Design the rear half of an overload relay's housing. Sizes in mm from the middle of its place on a steel plate, heights outward.

- Plate: 4.5 holes over M4 threads at (34.5, 29.5) and (±34.5, −34).
- Front half: rim 81×50, meeting yours at height 27.5.
- Circuit board: 72×42×1.6, underside at 39.5, with 3.2 holes at (±31, ±15). Above them the front half has 2.6 holes, 11 deep. Current transformers, 18×16, hang 21 below the board at x 0 and ±19, y −3.
- Motor terminals: brass links, 12 wide and 2 thick, undersides at 27.5, M4 screws at y −30 and x 0, ±19. They slide in from below and end at y −35, with 1.5 corner radii. From y −25.5 upward they are only 8 wide, and run through the transformers and out over the upper wall. Under each thread is a collar, 6 across and 0.5 high; the screw reaches 6 below the link.
- The reset push, up to 25 N, lands on the board at (−6, −16.5).

At 230 V, keep 6.4 through air and 9.5 over surfaces between terminals. 4,000 a year.

This half carries the board, insulates the motor terminals and takes the reset push. It is injection moulded in PBT-GF30 V0, a stiff, flame-retardant insulator, with a floor and walls of about 2.5 mm.

Four hollow posts rise to the board. A screw goes up inside each, seats 3 mm below the board and bites into the front half, so four screws clamp all three pieces. The post walls are 1.5 mm.

Without support, the reset push would bend the board and strain its solder. A rib stands right under that point, between wall and transformers: 25 N / (2.3 × 9.3 mm) = 1.2 MPa at its top.

Barriers between the terminals stand 6 mm above the links and reach about 2.3 mm past their ends. The shortest way round their outer ends is 3.46 + 3.49 + 3.46 = 10.4 mm, which meets both spacings.

Grooves 2.5 mm deep, open at the lower end, let the collars slide in. Deep pockets behind them clear the screw tips. Three feet, 4 mm thick, reach the plate's screw holes.

The part in CadQuery (millimetres):

```python
"""Relay base. z counts from the back of the steel plate, so it is 2.5 (PLATE_T) more than the brief's heights."""

from math import copysign
import cadquery as cq

CENTRE = [(0, 0)]
DRAFT, GUIDE_DRAFT = 1, 0.5


def corners(x, y):
    return [(-x, y), (x, y), (x, -y), (-x, -y)]


PLATE_T = 2.5
FOOT_Z = 6.5
BASE_TOP = 38
POLE_PITCH = 19
POLES = [(k * POLE_PITCH, 0) for k in (-1, 0, 1)]
BARRIERS, BARRIER_REACH = [(s * POLE_PITCH / 2, 0) for s in (-1, 1)], 2.5  # past the power terminals' ends, for creepage
EAR_X = 34.5
SEAT_Z = 28
STRAP_T = 2
STRAP_TOP = SEAT_Z + STRAP_T
RELAY_W = 81
RELAY_H = 50
RELAY_WALL = 2.5
RELAY_FEET = [(EAR_X, 29.5), (-EAR_X, -34), (EAR_X, -34)]
LOAD_Y = -30
LINK_END = 5
BOARD_Z = 42
BOARD_SCREWS = corners(31, 15)
BOARD_SEAT = 39
SOLENOID_AT = (-6, -13.5)
PUSHER_AT = (SOLENOID_AT[0], -16.5)


def drafted(sketch, z0, z1, at=CENTRE, draft=DRAFT):
    """Extrudes a sketch from z0 to z1, narrowing by the draft, at each place."""
    solid = cq.Workplane(origin=(0, 0, z0)).placeSketch(sketch).extrude(z1 - z0, taper=draft).val()
    return cq.Workplane().pushPoints(at).eachpoint(lambda loc: solid.moved(loc))


def slab(w, h, z0, z1, at=CENTRE, r=0, draft=DRAFT):
    plan = cq.Sketch().rect(w, h)
    if r:
        plan = plan.vertices().fillet(r).reset()
    return drafted(plan, z0, z1, at, draft)


def post(d, z0, z1, at=CENTRE, draft=DRAFT):
    return drafted(cq.Sketch().circle(d / 2), z0, z1, at, draft)


def shifted(points, by):
    return [(x + by[0], y + by[1]) for x, y in points]


def ears(points, z0, z1):
    """Screw ears that run back into the frame."""
    return slab(14, 22, z0, z1, [(x - copysign(1, x), y - copysign(6, y)) for x, y in points], r=3, draft=GUIDE_DRAFT)


result = (
    slab(RELAY_W, RELAY_H, PLATE_T, STRAP_TOP, r=2.5, draft=GUIDE_DRAFT)
    .union(slab(3 * POLE_PITCH, 13, PLATE_T, BASE_TOP, [(0, LOAD_Y + 1)], draft=GUIDE_DRAFT))
    .union(slab(4, 2 * BARRIER_REACH, PLATE_T, BASE_TOP, shifted(BARRIERS, (0, LOAD_Y - LINK_END)), draft=GUIDE_DRAFT))
    .cut(slab(RELAY_W, RELAY_H + 0.8, BASE_TOP, STRAP_TOP))
    .cut(slab(15, 20, BASE_TOP, STRAP_TOP, shifted(POLES, (0, LOAD_Y))))  # leaves the barriers
    .cut(slab(14, 7.5, STRAP_TOP, PLATE_T + RELAY_WALL, shifted(POLES, (0, LOAD_Y + 0.8)), r=1, draft=GUIDE_DRAFT))
    .cut(slab(6.8, 8, STRAP_TOP, STRAP_TOP - 2.5, shifted(POLES, (0, LOAD_Y - 4))))  # lets the links' collars in
    .union(ears(RELAY_FEET, PLATE_T, FOOT_Z))
    .cut(post(4.8, FOOT_Z, PLATE_T, RELAY_FEET))
    .cut(slab(RELAY_W - 2 * RELAY_WALL, RELAY_H - 2 * RELAY_WALL, STRAP_TOP, PLATE_T + RELAY_WALL, r=1, draft=GUIDE_DRAFT))
    .union(post(9.6, PLATE_T, BOARD_Z, BOARD_SCREWS, GUIDE_DRAFT))
    .union(slab(3, 10, PLATE_T, BOARD_Z, [PUSHER_AT], draft=GUIDE_DRAFT))  # under the board, where the reset push lands
    .union(slab(2, 4, PLATE_T, STRAP_TOP, [(PUSHER_AT[0], RELAY_WALL - RELAY_H / 2)], draft=GUIDE_DRAFT))
    .cut(post(6.6, PLATE_T, BOARD_SEAT, BOARD_SCREWS, GUIDE_DRAFT))
    .cut(post(3.2, BOARD_SEAT, BOARD_Z, BOARD_SCREWS, draft=0))
)
```
